Design the conductor that takes 223 A from a transformer's middle coil to the flexible link of its terminal, under hot oil; 300 a year.

Datum is the coil's axis, with x towards the terminals and y towards the back. All holes are for M10 and lie at one height. The coil's lug has its hole at x -56.5 and its front face at y 166. The link's hole is at x 452, its rear face at y -29.5. On the way, clamps 30 mm long at x 0 and x 330 have upright slots, 5.2 x 25 mm, at y 35. An insulating board at x 402 to 410 has a 6 mm slot at y -27. Neighbouring bars run at y 10 and y 60. The second only comes in from the back at x 300; the first turns off forward at x 366 and must be cleared by 10 mm. A fault peaks at 10 kA.

The slots call for a bar on edge, 25 mm high and 5 mm thick. That also suits the route, because every turn then bends the thin way. It carries 1.8 A/mm², and 3.2 A/mm² across a bolt hole.

From the lug the bar runs to x -30 and turns forward to y 35, so it is straight again before the first clamp. It keeps that lane through both clamps. The neighbour turns off at x 366, so mine waits until x 386, which leaves 15 mm between them. There it crosses to y -27 and goes through the board to the link. An 11 mm hole sits 12.5 mm from each end.

In a fault, bars 25 mm apart push with 2 × 10⁻⁷ × 10,000² / 0.025 = 800 N/m. Over the 330 mm between clamps that bends the bar to about 105 MPa at most. Soft copper would yield at that; half-hard copper stands 180 MPa.

Half-hard ETP copper sheet is laser cut, bent four times and left bare.

The part in FreeCAD (millimetres):

```python
"""Phase bar b. Here x runs away from the terminals, opposite to the brief's x; z is 0 at the height of the holes."""

import FreeCAD as App
import Part
from FreeCAD import Vector

BACK = Vector(0, 1, 0)
CLEAR = {6: 6.6, 8: 9, 10: 11, 12: 13, 24: 26}
LV_PITCH = 87
COIL_PITCH = 330
COIL_XS = (-COIL_PITCH, 0, COIL_PITCH)
LV_OUT = (20, 8, 192)
BAR_W = 25
BAR_T = 5
RISER_X = 56.5
RISER_JOG = 42
FINISH_Y = LV_OUT[2] / 2 + LV_OUT[0] + LV_OUT[1] + BAR_T / 2
LINE_Y = FINISH_Y + RISER_JOG
LANES, BAR_TURN_X, FAN_XS, BAR_HOLE_X = (60, 35, 10), 30, (None, -386, -366), -452
END_LANES = [LANES[0] - k * LV_PITCH for k in range(3)]


def folded(points, t, radius=None):
    """The section of a sheet that is folded along a centre line; the inner radius is one thickness unless given."""
    radius, line = radius or t, [Vector(x, y, 0) for x, y in points]
    ways = [(b - a).normalize() for a, b in zip(line, line[1:])]
    sides = [Vector(-w.y, w.x, 0) for w in ways]
    left, right = [], []
    for side, edges in ((1, left), (-1, right)):
        at = line[0] + sides[0] * (side * t / 2)
        for k in range(1, len(line) - 1):
            a, b = sides[k - 1], sides[k]
            turn = 1 if ways[k - 1].cross(ways[k]).z > 0 else -1
            centre = line[k] + (a + b) * (turn * (radius + t / 2) / (1 + a.dot(b)))
            r = radius if side == turn else radius + t
            start, middle, end = [centre - d * (turn * r) for d in (a, (a + b).normalize(), b)]
            edges += [Part.LineSegment(at, start).toShape(), Part.Arc(start, middle, end).toShape()]
            at = end
        edges.append(Part.LineSegment(at, line[-1] + sides[-1] * (side * t / 2)).toShape())
    first, last = [Part.LineSegment(p - s * (t / 2), p + s * (t / 2)).toShape()
                   for p, s in ((line[0], sides[0]), (line[-1], sides[-1]))]
    return Part.Face(Part.Wire([*right, last, *left[::-1], first]))


k = 1

lug, turn, y = COIL_XS[k] + RISER_X, COIL_XS[k] + BAR_TURN_X, LINE_Y - BAR_T
fan = [(FAN_XS[k], LANES[k]), (FAN_XS[k], END_LANES[k])] if FAN_XS[k] else []
section = folded([(lug + BAR_W / 2, y), (turn, y), (turn, LANES[k]), *fan, (BAR_HOLE_X - BAR_W / 2, END_LANES[k])], BAR_T)
bar = section.translated(Vector(0, 0, -BAR_W / 2)).extrude(Vector(0, 0, BAR_W))
for hole_x, hole_y in ((lug, y), (BAR_HOLE_X, END_LANES[k])):
    bar = bar.cut(Part.makeCylinder(CLEAR[10] / 2, 2 * BAR_T, Vector(hole_x, hole_y - BAR_T, 0), BACK))

result = bar
Part.show(result)
```
